Driven by a greased Tr10 x 2 stainless screw at 1,500 rpm, this nut moves a wafer lift's carriage with 80 N, 130 N at peak and 750 N in a stall, and should last 3 million cycles of 25 mm up and down; 200 a year. Heights count from the carriage's underside, where the nut enters a 21 mm bore and finds three M3 threads on a 28 mm circle, one of them straight to the left; a buffer's 18 mm pocket lies 25 mm behind the axis, and at the lowest point a bulkhead comes within 5.2 mm of the underside, with a bearing retainer flush in it that has a hole 6.5 mm wide and 4 mm deep below each thread for a screw's head. A spring-loaded second nut above, its shoulder at 21 mm, must be kept from turning but free to sink 1 mm as the threads wear: it has two dogs in line, 4.75 mm wide, on a centreline 1.5 mm behind the axis, which reach down to 17 mm.

Wear and a quiet reversal matter more than strength, so the nut is turned from self-lubricating acetal. Its thread runs through 20 mm, with about 8.5 full turns of 28 mm² each. A stall then presses with 750 N / 240 mm² = 3.1 MPa, and the 130 N peak with 0.5 MPa.

The flange is 4 mm thick, which leaves 0.7 mm over the bulkhead once a 0.5 mm washer is on. The M3 cap screws' heads are 3 mm high and dip 2.3 mm into the retainer's holes. The flange has three lobes because a round one of 37 mm would reach 18.5 mm back and cover part of the buffer's pocket, which begins at 16 mm.

The 20 mm body ends 20 mm up, 1 mm short of the second nut. A slot across its top, 5 mm wide and 4 mm deep, takes the dogs and leaves 1 mm under them for wear. Half a turn on this thread is 1 mm of height, and would use up or double that gap. So the slot is off the axis, to fit one way round only, and is milled at a set angle to the thread.

The part in CadQuery (millimetres):

```python
"""Lead nut."""

import math
import cadquery as cq

PLATE_T = 12.7
BULKHEAD_Z = 101.6
BULKHEAD_TOP = BULKHEAD_Z + PLATE_T
CARRIAGE_Z = 145
LEAD = 2
NUT_CORE = 8
NUT_ROOT = 10.5
THREAD_ANGLE = 30
THREAD_TIP = 0.65  # the groove's floor in screw and nuts, for 0.1 of backlash that the spring takes up
RETAINER_T = 4
SHOULDER_Z = BULKHEAD_TOP - RETAINER_T
NUT_CIRCLE, NUT_TIP_R, NUT_FLANGE_T = 28, 4.5, 4
NUT_D = 20
NUT_BODY_H = 16
DOG_W = 5
DOG_H = 4
DOG_OFFSET = 1.5  # off the axis, the dogs enter one way round only; dogs and slot are cut at a set angle to their threads
NUT_H = NUT_BODY_H + DOG_H
DOG_BORE = 11  # the dogs clear the thread
NUT_LEAD_IN = (DOG_BORE - NUT_CORE) / 2
PULLEY_TEETH = 75
BELT_ANGLE = 27
SCREW_TURN = BELT_ANGLE + 90 + 15 * 360 / PULLEY_TEETH
CREST_Z = SHOULDER_Z + LEAD * (0.5 - SCREW_TURN / 360)  # where a crest of the lead screw faces +x
CLEAR = {3: 3.4, 4: 4.5}


def ring_of(circle, count, start):
    return [(circle / 2 * math.cos(a), circle / 2 * math.sin(a)) for a in (math.radians(start + k * 360 / count) for k in range(count))]


def trapezoid_thread(body, root_d, crest_d, phase, start, end):
    """Cuts a right-hand groove from z = start to end; it faces +x at z = phase."""
    mouth = crest_d / 2 + math.copysign(0.2, crest_d - root_d)
    half = THREAD_TIP / 2 + abs(mouth - root_d / 2) * math.tan(math.radians(THREAD_ANGLE / 2))
    path = cq.Workplane(obj=cq.Wire.makeHelix(LEAD, LEAD, root_d / 2))
    turn = (
        cq.Workplane("XZ")
        .polyline([(root_d / 2, -THREAD_TIP / 2), (mouth, -half), (mouth, half), (root_d / 2, THREAD_TIP / 2)])
        .close()
        .sweep(path, isFrenet=True)
    )
    for k in range(math.floor((start - phase) / LEAD - 0.5), math.ceil((end - phase) / LEAD + 0.5)):
        body = body.cut(turn.translate((0, 0, phase + k * LEAD)))
    return body


NUT_HOLES = ring_of(NUT_CIRCLE, 3, 60)

flange = (
    cq.Workplane("XY")
    .polyline(ring_of(NUT_CIRCLE + 4 * NUT_TIP_R, 3, 60))
    .close()
    .extrude(-NUT_FLANGE_T)
    .edges("|Z")
    .fillet(NUT_TIP_R)
    .faces(">Z")
    .workplane(origin=(0, 0, 0))
    .pushPoints(NUT_HOLES)
    .hole(CLEAR[3])
)

barrel = cq.Workplane("XY").circle(NUT_D / 2).extrude(NUT_H)

dog_slot = (
    cq.Workplane("XY", origin=(0, DOG_OFFSET, NUT_BODY_H))
    .rect(2 * NUT_D, DOG_W)
    .extrude(DOG_H)
)

# The core with a lead-in at each end, and the wider bore between the dogs
bore = (
    cq.Workplane("XZ")
    .polyline([
        (0, -NUT_FLANGE_T),
        (DOG_BORE / 2, -NUT_FLANGE_T),
        (NUT_CORE / 2, -NUT_FLANGE_T + NUT_LEAD_IN),
        (NUT_CORE / 2, NUT_BODY_H - NUT_LEAD_IN),
        (DOG_BORE / 2, NUT_BODY_H),
        (DOG_BORE / 2, NUT_H),
        (0, NUT_H),
    ])
    .close()
    .revolve(360, (0, 0, 0), (0, 1, 0))
)

nut = flange.union(barrel).cut(dog_slot).cut(bore)
nut = trapezoid_thread(nut, NUT_ROOT, NUT_CORE, CREST_Z - CARRIAGE_Z, -NUT_FLANGE_T, NUT_BODY_H)

result = nut
```
